All cables of a control box leave through its floor, each by its own gland below its terminals. The box is welded from 1.5 mm steel; inside, the floor has 417 mm between the sides and 185 mm from the back to the front. It joins the back, both sides and the door frame, which stands on it 19.5 mm behind its front edge, on a 14 mm flange of its own. Between frame and glands a 60 mm angle is welded on it; the isolator's hook drops behind that and keeps the door shut while the power is on.

From the floor's middle, x toward the back, y away from the door's hinge, in mm:
- M12 glands: x 62.5 at y -100, -72, -44, -16, 12; x 32.5 at y -128, -100, -72, -44, 140, 172.
- M16: (62.5, -128), (62.5, 80), (32.5, 40), (32.5, 80).
- M25: (39.5, -165).
- Press-in M6 studs for cable ties: (47.5, 60), (47.5, 112).

The load is the cables' pull and, on the angle, a tug at the locked door. The box stands indoors and is painted after welding. 400 a year.

The floor is welded into a steel box, so it is the same kind of sheet: 1.5 mm galvanised steel, laser cut and bent. The laser cuts all 18 holes with the outline, and a moved gland costs only a changed file.

All four edges are folded up by 14 mm. The rims give the spot welds a face on back and sides, and stiffen the sheet against the cables' pull. The front rim is free, as the door frame's own flange is welded to the flat sheet behind it. A tug at the locked door reaches the sheet 6.5 mm from that flange, which stiffens it there. The corners are left open, which the bending needs.

Gland holes are 12.5, 16.5 and 25.5 mm, half a millimetre over their threads, so the glands drop through and are held by nuts. The studs get 6 mm holes for pressing in.

The rear row lies 28.5 mm from the inside of the back rim, so that even an M16 nut leaves some 17 mm there for a spanner.

The part in CadQuery (millimetres):

```python
"""Box floor."""

import cadquery as cq

CLEAR_M16 = 16.5
CLEAR_M25 = 25.5
STUD_HOLE = 6
LENGTH = 940
END = LENGTH / 2
SHEET = 1.5
INNER = END - SHEET
BOX_Y = -50
BOX_W = 420
BOX_DEEP = 188
BOX_X = BOX_DEEP / 2 - INNER
BOX_RIM = 14
GLAND_REAR, GLAND_FRONT, GLAND_Y, GLAND_PITCH, GLAND_HOLE = -312, -342, -178, 28, 12.5
GLAND_ROWS = {name: (x, GLAND_Y + k * GLAND_PITCH) for x, row in ((GLAND_REAR, ("heater", "level", "low", "flow", "frost")), (GLAND_FRONT, ("transmitter", "Pt100", "high", "water")))
              for k, name in enumerate(row)}
M12_GLANDS = {name: at for name, at in GLAND_ROWS.items() if name != "heater"} | {"solenoid": (GLAND_REAR, -38), "base": (GLAND_FRONT, 90), "roof": (GLAND_FRONT, 122)}
M16_GLANDS = {"compressor": (GLAND_FRONT, -10), "pump": (GLAND_FRONT, 30), "fan": (GLAND_REAR, 30), "heater": GLAND_ROWS["heater"]}
BOX_MAINS = (-335, -215)
FLOOR_POSTS = [((GLAND_REAR + GLAND_FRONT) / 2, y) for y in (10, 62)]  # under the box, between the rows of glands


def folded(span, run, depth, t):
    """A channel along y, open at the top, bent to an inside radius of one thickness."""
    inside = (
        cq.Workplane("XY", origin=(0, 0, t))
        .box(span - 2 * t, run, depth - t, centered=(True, True, False))
        .edges("|Y and <Z").fillet(t)
    )
    return (
        cq.Workplane("XY")
        .box(span, run, depth, centered=(True, True, False))
        .edges("|Y and <Z").fillet(2 * t)
        .cut(inside)
    )


def tray(length, width, depth, t):
    """A sheet on z = 0 with four flanges folded up, and relieved corners."""
    sides = folded(length, width - 4 * t, depth, t)
    ends = folded(width, length - 4 * t, depth, t).rotate((0, 0, 0), (0, 0, 1), 90)
    return sides.union(ends)


result = tray(BOX_DEEP - 2 * SHEET, BOX_W - 2 * SHEET, BOX_RIM, SHEET)
for d, spots in ((GLAND_HOLE, M12_GLANDS.values()), (CLEAR_M16, M16_GLANDS.values()), (CLEAR_M25, [BOX_MAINS]), (STUD_HOLE, FLOOR_POSTS)):
    result = (
        result.copyWorkplane(cq.Workplane("XY", origin=(0, 0, SHEET)))
        .pushPoints([(x - BOX_X, y - BOX_Y) for x, y in spots])
        .hole(d)
    )
```
